This shell covers a gripper's drive and keeps its rear half dry. Stations run rearward from the finger collar's face.

- Nose ring: 52 mm outside, shoulder at 22, 49.1 mm spigot to 28. A 2 mm pin stands out of it at 290°, station 25.7.
- Bulkhead: 48.3 mm, stations 42.5 to 48.5. Wet in front, dry behind.
- Rear cap: 48.3 mm spigot from 75.5, then a 49.7 mm rim seated at 81.5.
- Bulkhead and cap carry O-rings of 1.5 mm cord on 46 mm grooves, at 45.75 and 77.7.
- A 1.5 mm light pipe comes out at 90°, station 73.4.

The shell slides on from the rear, over the bulkhead's ring, and is clamped lightly between nose and cap. Water must drain from the front room, down to the bulkhead's face. Stay within 60 mm outside. Volume: 500 a year.

A plain shell with one sealing bore suits turned tube: 6061-T6, anodised. It is 52 mm outside, flush with the nose. The 48.4 mm bore leaves 1.2 mm for the 1.5 mm cord, a squeeze of 0.3 mm, and a wall of 1.8 mm.

On assembly the bulkhead's ring has to pass the key notch and the drains, whose edges would cut it. So the mouth is 49.2 mm wide as far as station 43, just over the ring's free 49 mm, and then tapers to the bore ahead of the ring's place. At the rear, a short taper from 49 mm leads the cap's ring in, and a 49.8 mm counterbore, 2 mm deep, seats the cap.

The notch is 2.1 mm wide and ends at station 27, just clear of the pin. Three 2.5 mm drains at station 41.6 reach 0.35 mm past the bulkhead's face, so water can run off it.

The model, in CadQuery:

```python
"""Housing."""

import math
import cadquery as cq

LEAD_IN = 0.3
HOUSING_Z = 22
HOUSING_R = 26
HOUSING_END = 83.5
HOUSING_BORE, CAP_SEAT_Z, CAP_SEAT_R = 24.2, 81.5, 24.9
MOUTH_R, MOUTH_END, MOUTH_TAPER = 24.6, 43, 1.3  # wide enough for the bulkhead's seal to pass notch and drains untouched
KEY_ANGLE = 290
NOTCH_W = 2.1
NOTCH_END = 27
LAMP_ANGLE = 90
LAMP_Z = 73.4
LAMP_HOLE = 1.55
DRAINS, DRAIN_Z, DRAIN_D = (180, 255, 330), 41.6, 2.5  # they reach below the wet room's floor


def polar(r, angle):
    return r * math.cos(math.radians(angle)), r * math.sin(math.radians(angle))


def radial(angle, r, z):
    """A workplane that looks outward at that angle and station; its x lies along the axis."""
    return cq.Workplane(cq.Plane(origin=(*polar(r, angle), z), xDir=(0, 0, 1), normal=(*polar(1, angle), 0)))


HOUSING_OUTSIDE = [(HOUSING_R, HOUSING_Z), (HOUSING_R, HOUSING_END - 0.4), (HOUSING_R - 0.4, HOUSING_END), (CAP_SEAT_R, HOUSING_END)]
HOUSING_INSIDE = [(CAP_SEAT_R, CAP_SEAT_Z), (HOUSING_BORE + 0.3, CAP_SEAT_Z), (HOUSING_BORE, CAP_SEAT_Z - 0.8)]
HOUSING_MOUTH = [(HOUSING_BORE, MOUTH_END + MOUTH_TAPER), (MOUTH_R, MOUTH_END), (MOUTH_R, HOUSING_Z + LEAD_IN), (MOUTH_R + LEAD_IN, HOUSING_Z)]

housing = (
    cq.Workplane("XZ")
    .polyline(HOUSING_OUTSIDE + HOUSING_INSIDE + HOUSING_MOUTH)
    .close()
    .revolve(360, (0, 0), (0, 1))
)

# notch for the key pin
housing = housing.cut(
    radial(KEY_ANGLE, HOUSING_BORE - 1, HOUSING_Z).slot2D(2 * (NOTCH_END - HOUSING_Z), NOTCH_W).extrude(4)
)

for angle, z, d in [(LAMP_ANGLE, LAMP_Z, LAMP_HOLE), *[(a, DRAIN_Z, DRAIN_D) for a in DRAINS]]:
    housing = housing.cut(radial(angle, HOUSING_BORE - 1, z).circle(d / 2).extrude(4))

result = housing
```
